A block joins the lift links of a sewer crawler to the neck of its camera head. Datum: the neck's rear face, on the head's roll axis. The neck has a 54 mm flange with four M4 screws on a 44 mm circle, all above the axis at 12, 64, 116 and 168°. Links 6 mm thick lie from 24.5 to 30.5 mm each side of the middle. They turn on 8 mm pins 69.9 mm behind and 41.4 mm up, and 26.9 mm behind and 25.4 mm up. Their bushes have flanges 1 mm thick on the side toward the middle.

Side plates and a hood over the neck, 62.1 mm wide inside, fasten to it. The head turns from 75 mm ahead, and the folded lift leaves 6 mm below the axis. Fully raised, the lift brings the block under the lifting frame's crosspiece, which then lies 51.3 mm above the axis, from 46 to 71 mm behind. The head's cable enters from behind through an M12 gland and leaves 7 mm above the axis.

A 3 kN bump along the axis pushes each lower link with 3.2 kN and pulls each upper one with 1.7 kN. Sewage; 30 a year.

Neck, pins and cable way must keep their places under a 3 kN bump, so I mill them into one block of 6061 and anodise it. Both pin seats are reamed right through in one set-up, which keeps the links parallel.

The front is 62 mm wide for the side plates. From 17 mm back the block narrows to 46 mm, which leaves 1.5 mm to each link: 1 mm for its bushes' flanges and 0.5 mm free. The pins then stick out only far enough to carry the links, and their bending lever stays at 4.5 mm.

The underside stops 5 mm below the roll axis, 1 mm above whatever lies under the folded lift. The neck's flange hangs lower than that, and all its screws find metal above. The top is 49 mm up, which clears the crosspiece by 2.3 mm when the lift is raised.

A tongue reaches 70 mm forward to carry the hood. Its underside is 29 mm up, 2 mm clear of the flange, and it ends 5 mm before the turning head. An O-ring seat round the cable's exit seals against the neck.

The part in CadQuery (millimetres):

```python
"""Carrier."""

import math
import cadquery as cq

PITCH = {1.6: 0.35, 2: 0.4, 2.5: 0.45, 3: 0.5, 4: 0.7, 5: 0.8, 6: 1, 8: 1.25}
TIGHT = 0.02
GROOVE = {1: (0.8, 1.4), 1.5: (1.15, 2.1), 2: (1.55, 2.7)}  # O-ring cord: depth and width of its groove
GLAND_THREAD = (12, 1.5)
LIFT_Y = 150
LIFT_Z = 66
LINK_L = 286
LINK_ANGLE = 4.5
LOWER_PIVOT = (-43, -16)  # from the upper one
PIN_D = 8
TOWER_HALF = 23
CARRIER_Y, HEAD_Z = -205, 47
CARRIER_HALF, CARRIER_LOW, CARRIER_TOP, CARRIER_REAR, CARRIER_STEP = 31, -5, 49, 81, 17
TONGUE_L, TONGUE_LOW = 70, 29
PLATE_SCREWS = [(9, 20), (9, 40)]
HOOD_SCREWS = [(-55, 38), (-25, 40)]
LEAD_Z, LEAD_D = 7, 8  # way of the head's lead
LINK_REACH = (-LINK_L * math.cos(math.radians(LINK_ANGLE)), LINK_L * math.sin(math.radians(LINK_ANGLE)))
UPPER_PIN = (LIFT_Y + LINK_REACH[0] - CARRIER_Y, LIFT_Z + LINK_REACH[1] - HEAD_Z)
LINK_PINS = [UPPER_PIN, (UPPER_PIN[0] + LOWER_PIVOT[0], UPPER_PIN[1] + LOWER_PIVOT[1])]
NECK_CIRCLE, NECK_ANGLES = 44, (12, 64, 116, 168)


def polar(r, degrees):
    return r * math.cos(math.radians(degrees)), r * math.sin(math.radians(degrees))


def drill(body, plane, points, d, depth):
    return body.copyWorkplane(cq.Workplane(plane)).pushPoints(points).hole(d, depth)


def tap(body, plane, points, m, depth, pitch=None):
    """A blind thread, with its core hole two pitches deeper."""
    pitch = pitch or PITCH[m]
    core = round((m - pitch) * 20 + 0.01) / 20 if m != 8 else 6.8
    body = drill(body, plane, points, m, depth)
    return drill(body, plane, points, core, depth + 2 * pitch)


CARRIER_FACE = cq.Plane(origin=(0, 0, 0), xDir=(1, 0, 0), normal=(0, -1, 0))
CARRIER_GLAND = cq.Plane(origin=(0, CARRIER_REAR, LEAD_Z), xDir=(1, 0, 0), normal=(0, 1, 0))
NECK_SCREWS = [polar(NECK_CIRCLE / 2, a) for a in NECK_ANGLES]

block = (
    cq.Workplane("YZ")
    .polyline([
        (0, CARRIER_LOW),
        (CARRIER_REAR, CARRIER_LOW),
        (CARRIER_REAR, CARRIER_TOP),
        (-TONGUE_L, CARRIER_TOP),
        (-TONGUE_L, TONGUE_LOW),
        (0, TONGUE_LOW),
    ])
    .close()
    .extrude(CARRIER_HALF, both=True)
    .edges("|X and >Y and >Z").fillet(10)
    .edges("|X and >Y and <Z").fillet(2)
    .edges("(|X and <Y) exc >Z").fillet(2)
)

# room for the links
block = block.cut(
    cq.Workplane("XY")
    .pushPoints([(s * CARRIER_HALF, CARRIER_STEP + CARRIER_REAR / 2) for s in (1, -1)])
    .box(2 * (CARRIER_HALF - TOWER_HALF), CARRIER_REAR, 3 * CARRIER_TOP)
)

# link pins, with a lead-in at both ends
pin_d = PIN_D - TIGHT
block = drill(block, cq.Plane.named("YZ", origin=(TOWER_HALF, 0, 0)), LINK_PINS, pin_d, 2 * TOWER_HALF)
block = (
    block.edges("%CIRCLE")
    .filter(lambda e: abs(e.radius() - pin_d / 2) < 1e-3)
    .chamfer(0.3)
)

for s in (1, -1):
    side = cq.Plane(origin=(s * CARRIER_HALF, 0, 0), xDir=(0, s, 0), normal=(s, 0, 0))
    block = tap(block, side, [(s * y, z) for y, z in PLATE_SCREWS + HOOD_SCREWS], 5, 9)

block = tap(block, CARRIER_FACE, NECK_SCREWS, 4, 10.5)
block = drill(block, CARRIER_GLAND, [(0, 0)], LEAD_D, CARRIER_REAR)
block = tap(block, CARRIER_GLAND, [(0, 0)], GLAND_THREAD[0], 9, GLAND_THREAD[1])
block = drill(block, CARRIER_FACE, [(0, LEAD_Z)], 13, GROOVE[1.5][0])  # seat of an O-ring

result = block
```
